Four uprights make the corners of a welded frame inside a mobile robot. Heights are from the upright's lower end.

- Stands on a 4 mm steel foot plate and is welded to it.
- The frame's top is at 483 mm. Horizontal 20 mm square tubes meet two neighbouring sides there, flush with the top, and another meets one side with its centre at 233 mm.
- On the front pair, a panel of electronics is held by M5 screws at 53 and 363 mm, on the outer front face. One rear upright takes an M5 earth screw at 53 mm, on its rear face.
- There is no access to the inside once the frame is welded.
- Worst loads: a push on the robot's head gives 240 N along each upright, and one on its screen gives 36 N across its top.
- 480 a year; the same piece at all four corners is welcome.

Stock 20 x 20 x 1.5 steel tube matches the rails that meet it, so those welds join equal faces. It only needs sawing square to 483 mm and drilling.

If the foot gives no stiffness at all, 36 N across the top bends the upright with at most 36 × 0.483 = 17 N m. The tube's 583 mm³, with its rounded corners, takes that at about 30 MPa, and the 240 N along it adds 2 MPa. A thinner wall would carry the load too, but is harder to weld without burning through.

A 1.5 mm wall is too thin to tap for M5, and no nut can be held inside. So two 7 mm holes, at 53 and 363 mm, take blind rivet nuts after coating. They go through one wall only. For the earth screw, the hole and a 10 mm circle round it must be kept free of coating, so that its nut sits on bare steel and earths the frame. All four posts get both holes: turned about, the same piece serves front and rear, and a few holes stay empty.

The model, in build123d:

```python
"""Post. Its lower end lies at z = 187, so heights from that end are z less 187."""

from build123d import *

DOWN = (Align.CENTER, Align.CENTER, Align.MAX)
CUT = Mode.SUBTRACT
RIVET_NUT = {5: (7, 10, 1, 12, 5.5), 6: (9, 13, 1.5, 14, 6.5)}  # body and its hole, head, head's height, length, thread
DECK_Z = 180
DECK_T = 3
DECK_TOP = DECK_Z + DECK_T
TUBE = 20
TUBE_WALL = 1.5
FOOT_T = 4
FRAME_TOP = 670
BOARD_PANEL_BOLT_Z = (240, 550)


def at(x, y, z, toward=(0, 0, 1), x_dir=None):
    """A place whose z points toward; for a screw that is the side of its head."""
    return Plane(origin=(x, y, z), x_dir=x_dir, z_dir=toward).location


def bosses(places, d, depth, mode=Mode.ADD):
    with Locations(*places):
        Cylinder(d / 2, depth, align=DOWN, mode=mode)


def bores(places, d, depth):
    bosses(places, d, depth, CUT)


POST_HOLES = [at(0, TUBE / 2, z, (0, 1, 0)) for z in BOARD_PANEL_BOLT_Z]


def box_tube(plane, w, h, length):
    with BuildSketch(plane) as section:
        RectangleRounded(w, h, 2 * TUBE_WALL)
        RectangleRounded(w - 2 * TUBE_WALL, h - 2 * TUBE_WALL, TUBE_WALL, mode=CUT)
    extrude(section.sketch, length)


with BuildPart() as post:
    box_tube(Plane.XY.offset(DECK_TOP + FOOT_T), TUBE, TUBE, FRAME_TOP - DECK_TOP - FOOT_T)
    bores(POST_HOLES, RIVET_NUT[5][0], TUBE_WALL)

result = post.part
```
